A thumb slider on the barrel of a biscuit joiner works a switch far behind it. This part joins them, inside the motor housing. Datum: the slider's post, and heights from the motor's axis; sizes in mm.

- Slider: a post 4 long and 6 wide, and two barbed legs 3.6 wide, 8.8 apart over their outer faces. The barbs catch at 24.65 up.
- Switch: lever 4 long and 5 wide, 100.5 behind, its top at 24.7; the switch's body ends at 17.
- Motor iron below at 22.5; guide ribs above at 26.65, from 6 behind the post.
- Travel 6, forwards for on, against the switch's 6 N return spring.
- To release its catch, the slider rocks 5 degrees about a point 5.5 behind the post.
- Live windings lie close by, and the slider is touched.
- 40,000 a year.

The return spring always pulls against the slider, so the link works in tension and can be a thin strip. Beside the slider's hole, 6 N acts on 3.8 × 1.6 mm: 1 MPa. Bending counts for more. If the lever leans and bears on a finger's tip, 6.8 mm below the strip, 6 N puts 41 Nmm on the finger's 8 × 2 mm root, 8 MPa, and 46 Nmm on the 10 × 1.6 mm strip, 11 MPa with the pull. PA6-GF30 bears several times that.

It is moulded in PA6-GF30, an insulator between live windings and thumb. The strip is 10 mm wide and 1.6 mm thick. It lies from 24.8 to 26.4 mm up, 2.3 mm above the motor's iron and 0.25 mm under the ribs. Being thin, its front end can bend when the slider rocks.

A cross-shaped hole takes the slider's post with 0.1 mm of play a side and lets the barbed legs snap through. At the far end two fingers, 4.2 mm apart, straddle the 4 mm lever and stop 1 mm above the switch's body. All features open one way, so a two-part mould makes it.

The model, in CadQuery:

```python
"""Switch link. Origin on the centre line of the slider's post, in the strip's underside, 24.8 above the motor's axis; +x runs back to the switch."""

import cadquery as cq

LEAST_DRAFT = 0.6
SLIDER_X = 97
SWITCH_X = 197.5
SWITCH_TOP = 17
LINK_Z = 24.8
LINK_T = 1.6

SLIDER_LEGS = 4.4

far = SWITCH_X - SLIDER_X

link = (
    cq.Workplane("XY")
    .box(far + 4.2 + 9, 10, LINK_T, centered=(False, True, False))
    .translate((-9, 0, 0))
    .edges("|Z")
    .fillet(1)
)
for length, width in ((4.2, 6.2), (2 * SLIDER_LEGS + 0.1, 3.9)):
    link = link.cut(cq.Workplane("XY").rect(length, width).extrude(LINK_T))
for side in (-1, 1):
    link = link.union(
        cq.Workplane("XY")
        .center(far + side * 3.1, 0)
        .rect(2, 8)
        .extrude(SWITCH_TOP + 1 - LINK_Z, taper=LEAST_DRAFT)
    )

result = link
```
